This compound gear is the second reduction in a small steering servo, and turns on a 1.2 mm steel pin that stands on a fixed boss, 3 mm across, whose top carries the gear and is the datum. The boss is 2 mm high and stands on a fixed hood 5.6 mm across, which the gear has to reach down over; a nylon pinion of 8 teeth (module 0.3, 20°), 7.65 mm away, drives it at 8:43 between −3.4 and −0.8 mm, with that pinion's own wheel just below −3.4, and on the same neighbouring axis it drives a 27-tooth wheel (module 0.45, 25°) at 8:27 between 3.3 and 6.6 mm, while a 7.7 mm pinion there fills the height between. Side walls are 6.9 mm from the pin and a fixed stop above is at 6.8 mm; it carries 0.064 N·m at up to 623 rpm, greased, and 100,000 are made a year.

Because the hood stands in the way, the gear becomes a hat. Its 43-tooth wheel, 13.18 mm across and 1.8 mm wide, hangs from −3.0 to −1.2 mm round the hood, in a 6.0 mm hollow that clears it by 0.2 mm all round. Above, a 7 mm crown rests on the boss and passes the neighbouring pinion with 0.3 mm to spare.

The 8-tooth pinion on top is 3.7 mm long, a little more than the wheel it drives. The 1.22 mm bore runs from the boss to the top, 6.6 mm, which steadies the overhanging wheel.

I mould it in acetal, which runs well against the nylon pinion. I estimate 65 MPa at its roots at stall, against 90, to be tested.

Three gates in a ring keep the wheel round. They sit in dimples 0.5 mm deep under the wheel, so that their scars can't touch the wheel 0.4 mm below.

The model, in build123d:

```python
"""Second gear. Z = 0 is the wheel's underside, 3 mm below the boss's top; the heights among the constants count from the servo's base."""

import math
from build123d import *

LEAD_IN = 0.3
FINE_LEAD = 0.15
DECK_Z = 17.8
STAGES = [(0.3, 20, (8, 0.45, 3.22, 2.2), (43, -0.75, 13.16, 12.28)),
          (0.3, 20, (8, 0.4, 3.2, 2.18), (43, -0.65, 13.18, 12.32)),
          (0.45, 25, (8, 0.22, 4.56, 3.16), (27, -0.8, 12.3, 11.1)),
          (0.6, 20, (11, -0.2, 7.7, 6.1), (21, -0.1, 13.22, 11.78))]
PASSING = 0.4
GEAR_BORE = 1.22
PIN_BOSS_D = 3
NEST_DEPTH = 0.2
HOOD_D = 5.6
HOOD_TOP = 20.4
HOOD_BOSS_TOP = 22.4
GEAR1_HUB_H, GEAR1_W, GEAR2_W, GEAR3_W, LAST_MESH_W = 0.4, 1, 1.8, 3.3, 3.7  # face widths
GEAR1_Z = DECK_Z - NEST_DEPTH
GEAR2_Z = GEAR1_Z + GEAR1_HUB_H + GEAR1_W + PASSING
GEAR3_Z = GEAR2_Z + GEAR2_W + PASSING
GEAR3_WHEEL_Z = GEAR3_Z + LAST_MESH_W + PASSING
GEARS_TOP = GEAR3_WHEEL_Z + GEAR3_W
HAT_D, HAT_T, GEAR2_HUB_D = 7, 0.9, 4.8
SCAR_H = 0.5
SCAR_W = 1.6
GATES = 3
GEAR2_GATE_R = 4.6
OUTPUT_TOP = GEAR3_Z + LAST_MESH_W
UP = (Align.CENTER, Align.CENTER, Align.MIN)


def level(z):
    return Plane.XY.offset(z)


def gear_outline(z, module, pressure_angle, teeth, shift, tip_d, form_d):
    """Involute teeth whose flanks run without a notch into fully round roots; the first tooth points along +X."""
    alpha, step = math.radians(pressure_angle), 2 * math.pi / teeth
    base_r = module * teeth / 2 * math.cos(alpha)

    def involute(angle):
        return math.tan(angle) - angle

    def half_tooth(r):
        return (math.pi / 2 + 2 * shift * math.tan(alpha)) / teeth + involute(alpha) - involute(math.acos(min(base_r / r, 1)))

    def polar(r, angle):
        return r * math.cos(angle), r * math.sin(angle), 0

    flank = [(form_d + (tip_d - form_d) * part) / 2 for part in (0, 0.1, 0.25, 0.45, 0.7, 1)]
    rising, falling = (Edge.make_spline([Vector(polar(r, side * half_tooth(r))) for r in flank[::-side]]) for side in (-1, 1))
    tip = Edge.make_three_point_arc(rising @ 1, (tip_d / 2, 0), falling @ 0)
    root = Edge.make_tangent_arc(falling @ 1, falling % 1, polar(form_d / 2, step - half_tooth(form_d / 2)))
    with BuildSketch(level(z)) as outline:
        add(Face(Wire([edge.rotate(Axis.Z, 360 * k / teeth) for k in range(teeth) for edge in (rising, tip, falling, root)])))
    return outline.sketch


def pinion_outline(stage, z):
    module, pressure_angle, pinion, _ = STAGES[stage]
    return gear_outline(z, module, pressure_angle, *pinion)


def wheel_outline(stage, z):
    module, pressure_angle, _, wheel = STAGES[stage]
    return gear_outline(z, module, pressure_angle, *wheel)


def bore(d, z0, z1, mouths=(), lead=LEAD_IN):
    """A hole along Z, with a lead-in at each of its ends that is named in mouths."""
    r = d / 2
    low = [(r + lead, z0), (r, z0 + lead)] if z0 in mouths else [(r, z0)]
    high = [(r, z1 - lead), (r + lead, z1)] if z1 in mouths else [(r, z1)]
    with BuildPart() as hole:
        with BuildSketch(Plane.XZ):
            Polygon((0, z0), *low, *high, (0, z1), align=None)
        revolve(axis=Axis.Z)
    return hole.part


def circles(builder, d, z):
    """The round edges of that diameter at that height."""
    return builder.edges().filter_by(GeomType.CIRCLE).filter_by(lambda e: abs(2 * e.radius - d) + abs(e.arc_center.Z - z) < 0.01)


seat, pinion_z, top = HOOD_BOSS_TOP - GEAR2_Z, OUTPUT_TOP - GEAR2_Z, GEARS_TOP - GEAR2_Z
with BuildPart() as gear:
    extrude(wheel_outline(1, 0), GEAR2_W)
    # The hat covers the hood, and rests on the hood's boss
    with Locations((0, 0, GEAR2_W)):
        Cylinder(HAT_D / 2, seat + HAT_T - GEAR2_W, align=UP)
    fillet(gear.edges().group_by(Axis.Z)[-1], 0.5)
    Cylinder(GEAR2_HUB_D / 2, pinion_z, align=UP)
    fillet(circles(gear, HAT_D, GEAR2_W) + circles(gear, GEAR2_HUB_D, seat + HAT_T), 0.2)
    extrude(pinion_outline(2, pinion_z), top - pinion_z)
    brim = HOOD_TOP + LEAD_IN - GEAR2_Z
    add(bore(HOOD_D + PASSING, 0, brim, [0]), mode=Mode.SUBTRACT)
    add(bore(PIN_BOSS_D + PASSING, brim, seat, [brim]), mode=Mode.SUBTRACT)
    add(bore(GEAR_BORE, seat, top, [seat]), mode=Mode.SUBTRACT)
    # Dimples keep the gate scars off the driving pinion's own wheel, just below
    with PolarLocations(GEAR2_GATE_R, GATES):
        add(bore(SCAR_W, 0, SCAR_H, [0], lead=FINE_LEAD), mode=Mode.SUBTRACT)

result = gear.part
```
